One wrist housing of a robot arm has a round opening that must be closed against dust and splashes, yet come off for service. The housing offers a flat round face, 80 mm across, with a 56 mm bore, 4 mm deep. The bore's mouth widens to 58.3 mm over 2.1 mm for an O-ring of 1.5 mm cord, and a 20° lead-in opens it to 59 mm at the face. Three M3 threads, 9 mm deep, lie on a 68 mm circle at 90°, 180° and 270°; at 0° there is none. The cover bears no load beyond knocks from passing cartons. The arm works beside people, so the outer rim may have no square or sharper corner. 300 a year.

The seal decides the inner side. A lip of 55.9 mm, 3.5 mm long, centres the cover in its bore, and the O-ring is stretched onto it. Ring and cover then go in together, and the ring seals between lip and bore, whatever the screws' tension.

Everything but one facet is round, so the part is turned from 6061-T6 bar. It is 80 mm across and 16 mm thick, with a 2 mm chamfer round the outer edge for the people nearby. A shallow recess inside takes out some weight.

A facet sloping at 24° is milled across one side, from 12 mm off the axis to the rim, where 3.5 mm of thickness is left. It faces the direction without a thread, and so stays clear of all three M3 × 16 screws. Their heads sink 8 mm into counterbores, and 8 mm of thread engage in the housing. The 6.5 mm counterbores reach 37.25 mm from the axis, and set the size of the rim's chamfer. One of 3 mm would begin at 37 mm: each counterbore would cut 0.25 mm into it and leave a 45° edge, sharper than the brief allows. The 2 mm chamfer begins at 38 mm, which leaves 0.75 mm of flat outside each counterbore. The outside is painted.

The part in build123d (millimetres):

```python
"""Wrist cover. z = 0 lies on the housing's face and z points out of the housing; the brief's 0° lies 51° from x toward y."""

from dataclasses import dataclass
from math import radians, sin, tan
from types import SimpleNamespace as Sizes
from build123d import *

FOREARM_FALL = 51  # degrees from x to the brief's 0°
CLEARANCE = {2.5: 2.9, 3: 3.4, 4: 4.5, 5: 5.5, 6: 6.6, 8: 9, 10: 11, 12: 13.5}
COUNTERBORE = {3: 6.5, 4: 8, 5: 10, 6: 11, 8: 14}
EDGE = 0.5  # lead-in on turned corners
FACET_COVER = Sizes(seat=47, d=80, t=16, edge=2, pilot=56, lip=(3, 3.5), cord=1.5, crease=12, slope=24, pcd=68, screw=(3, 16), screw_seat=8, angles=[FOREARM_FALL + 90 * k for k in (1, 2, 3)])


def contour(corners, edge=EDGE):
    """A turned section from its corners (diameter, z) or (diameter, z, radius). Square outside corners get a lead-in. Gives (start, end, arc centre or None) in radius and z."""
    points = [Vector(c[0] / 2, c[1]) for c in corners]
    area = sum(a.cross(b).Z for a, b in zip(points, points[1:] + points[:1]))
    nodes = []
    for i, p in enumerate(points):
        back, on = points[i - 1] - p, points[(i + 1) % len(points)] - p
        u, v = back.normalized(), on.normalized()
        if len(corners[i]) > 2 and corners[i][2]:
            half = radians(u.get_angle(v)) / 2
            run = corners[i][2] / tan(half)
            nodes += [(p + u * run, p + (u + v).normalized() * (corners[i][2] / sin(half))), (p + v * run, None)]
        elif len(corners[i]) == 2 and p.X > 0 and abs(u.dot(v)) < 1e-6 and v.cross(u).Z * area > 0 and min(back.length, on.length) > 0.6:
            run = min(edge, 0.3 * min(back.length, on.length))
            nodes += [(p + u * run, None), (p + v * run, None)]
        else:
            nodes.append((p, None))
    return [(a, b, centre) for (a, centre), (b, _) in zip(nodes, nodes[1:] + nodes[:1])]


def section(corners, edge=EDGE):
    """The face of a turned section, in the XZ plane."""
    edges = [Edge.make_three_point_arc(a, c + ((a + b) / 2 - c).normalized() * (a - c).length, b) if c else Edge.make_line(a, b) for a, b, c in contour(corners, edge)]
    return Plane.XZ * Face(Wire(edges))


@dataclass
class Holes:
    """Like holes. Each spot is a mouth, with its z pointing out of the metal."""
    spots: list
    d: float
    depth: float
    through: bool = False
    thread: float = 0
    thread_depth: float = 0
    pitch: float = 0
    sink: float = 0
    counterbore: tuple = None
    reamed: bool = False


def clear(spots, thread, depth, **more):
    return Holes(spots, CLEARANCE[thread], depth, True, **more)


def drill(holes):
    """Cuts holes in the part that is being built."""
    for h in holes:
        above = 1 if h.sink else 0.2
        steps = [(0, -h.depth)] if h.through else [(h.d, -h.depth), (0, -h.depth - 0.3 * h.d)]
        if h.thread:
            steps = [(h.thread, -h.thread_depth)] + [(h.d, -h.thread_depth)] * (not h.through) + steps
        else:
            steps = [(h.d, -h.depth)] * h.through + steps
        if h.sink:
            steps = [(h.sink + 2 * above, above), (h.d, -(h.sink - h.d) / 2)] + steps
        if h.counterbore:
            steps = [(h.counterbore[0], -h.counterbore[1]), (h.d, -h.counterbore[1])] + steps
        with Locations(*h.spots):
            add(Solid.revolve(section([(*s, 0) for s in [(0, above), *[(steps[0][0], above)] * (not h.sink), *steps]]), 360, Axis.Z), mode=Mode.SUBTRACT)


FLIP = Rot(180, 0, 0)


def at_angles(r, z, angles, up=True):
    return [Rot(0, 0, a) * Pos(r, 0, z) * (Location() if up else FLIP) for a in angles]


def facet_cover_profile(c=FACET_COVER):
    lip_d = c.pilot - 0.1
    inside = lip_d - 2 * c.lip[0]
    return [(0, c.t), (c.d - 2 * c.edge, c.t), (c.d, c.t - c.edge), (c.d, 0), (lip_d, 0), (lip_d, -c.lip[1]), (inside, -c.lip[1]), (inside, 3, 1), (0, 3)]


def facet_cover_holes(c=FACET_COVER):
    return [clear(at_angles(c.pcd / 2, c.t, c.angles), c.screw[0], c.t, counterbore=(COUNTERBORE[c.screw[0]], c.t - c.screw_seat))]


def facet(c=FACET_COVER):
    """The plane of the sloping facet, which faces the brief's 0°."""
    return Rot(0, 0, FOREARM_FALL) * Pos(c.crease, 0, c.t) * Rot(0, c.slope, 0)


with BuildPart() as cover:
    revolve(section(facet_cover_profile()), Axis.Z)
    drill(facet_cover_holes())
    split(bisect_by=Plane(facet()), keep=Keep.BOTTOM)

result = cover.part
```
